Each end of the levelling rods on a palletizing arm swings on a pin that is fixed in one link and carries the bearings of the next. Depths are in mm from the fixed link's face, towards the bearings.

- Fixed link: a Ø22 H7 bore, 30 long, in cast metal. Behind it a Ø30 recess gives access.
- Swinging eye: 44 wide, starting at 1.
- Bearings: two taper roller bearings 25 × 42 × 12, inner rings at 7 to 19 and 20.75 to 32.75, with their play set from the free end.
- For that there is an M20×1 lock nut, 6 high, and a tab washer whose tongue is 4 wide and reaches in to 8.5 from the axis; a 1 mm washer lies under them.
- Seal: lip for Ø30, at 1 to 5.
- Load: up to 13 kN across the pin, at 23, in an emergency stop.
- The joint must come apart on site.
- 1,200 a year.

The pin is a cantilever, so its root decides. 13 kN at 23 mm gives 299 N·m. The Ø22 shank with an M10 thread inside has a section modulus of about 1,000 mm³, so it sees 300 MPa. Pre-hardened 42CrMo4 carries that and needs no heat treatment after turning.

A Ø30 collar, 7 high, does three jobs: it bears on the link's face, stops the first bearing and gives the seal a ground track. The shank is 29 long in its 30 mm bore, so a screw and washer from behind clamp the whole bore against the collar. The screw's hole is opened to Ø11 for its first 12 mm. The screw then has more free length to stretch, and keeps its preload.

The Ø25 journal is ground for the inner rings. Beyond it come the M20×1 thread, with a relief at its root, and a slot 5 wide for the washer's tongue.

The model, in CadQuery:

```python
"""Rod pin."""

import math
import cadquery as cq

LEAD = 0.6
PITCH = {3: 0.5, 4: 0.7, 5: 0.8, 6: 1, 8: 1.25, 10: 1.5, 12: 1.75, 16: 2}
CLEAR = {3: 3.4, 4: 4.5, 5: 5.5, 6: 6.6, 8: 9, 10: 11, 12: 13.5, 16: 17.5}
ROD_BEARING, ROD_SEAL, ROD_NUT = (25, 42, 12), (30, 37, 4), (20, 1, 32, 6)  # 32905, nut KM4
CIRCLIP = (1.75, 4.1, 5.9)
ROD_LOCK = (26, 36, 1, 4, 8.5)
ROD_WASHER = (20, 28, 1)  # DIN 988, between the small nut and its bearing
ROD_SHANK = (22, 29)
ROD_COLLAR = 7


def point_of(d):
    """Length of a 118 degree drill's point."""
    return d / 2 / math.tan(math.radians(59))


def turned(profile):
    """A body of revolution about the Z axis, from (diameter, z) corners."""
    return cq.Workplane("XZ").polyline([(d / 2, z) for d, z in profile]).close().revolve(360, (0, 0, 0), (0, 1, 0))


JOURNAL = 0.01  # k6
ROD_STACK = ROD_COLLAR + 2 * ROD_BEARING[2] + CIRCLIP[0]


def spigot_end(d, z, shoulder):
    """A close slip fit with its lead-in, from its end at z up to the shoulder."""
    return [(d - 2, z), (d - 0.02, z + 1), (d - 0.02, shoulder)]


# z = 0 is the underside of the collar, on which the seal runs; the foot lies below.
foot = -ROD_SHANK[1]
end = ROD_STACK + ROD_WASHER[2] + ROD_LOCK[2] + ROD_NUT[3]
journal, collar, thread = ROD_BEARING[0] + JOURNAL, ROD_SEAL[0], ROD_NUT[0]
root, low, high = thread - 1.6 * ROD_NUT[1], ROD_STACK - 2 * ROD_NUT[1], ROD_STACK

body = turned([
    (0, foot),
    *spigot_end(ROD_SHANK[0], foot, 0),
    (collar, 0), (collar, ROD_COLLAR - LEAD), (collar - 1.2, ROD_COLLAR),
    (journal, ROD_COLLAR), (journal, low - LEAD), (journal - 1.2, low),
    (root, low), (root, high),
    (thread, high), (thread, end - LEAD), (thread - 1.2, end),
    (0, end),
])

# M10 tapping, with a clearance bore at its mouth
m, depth, clear_depth = 10, 33, 12
core = m - PITCH[m]
drill_depth = depth + 3 * PITCH[m]
tapping = turned([
    (0, foot),
    (CLEAR[m], foot), (CLEAR[m], foot + clear_depth),
    (m, foot + clear_depth), (m, foot + depth),
    (core, foot + depth), (core, foot + drill_depth),
    (0, foot + drill_depth + point_of(core)),
])

# Width, and the floor's distance from the axis: it takes the lock washer's tongue.
width, floor = ROD_LOCK[3] + 1, ROD_LOCK[4] - 0.5
slot = (
    cq.Workplane("YZ")
    .workplane(offset=floor)
    .center(0, end)
    .slot2D(2 * (end - ROD_STACK) + width, width, 90)
    .extrude(ROD_BEARING[0])
)

result = body.cut(tapping).cut(slot)
```
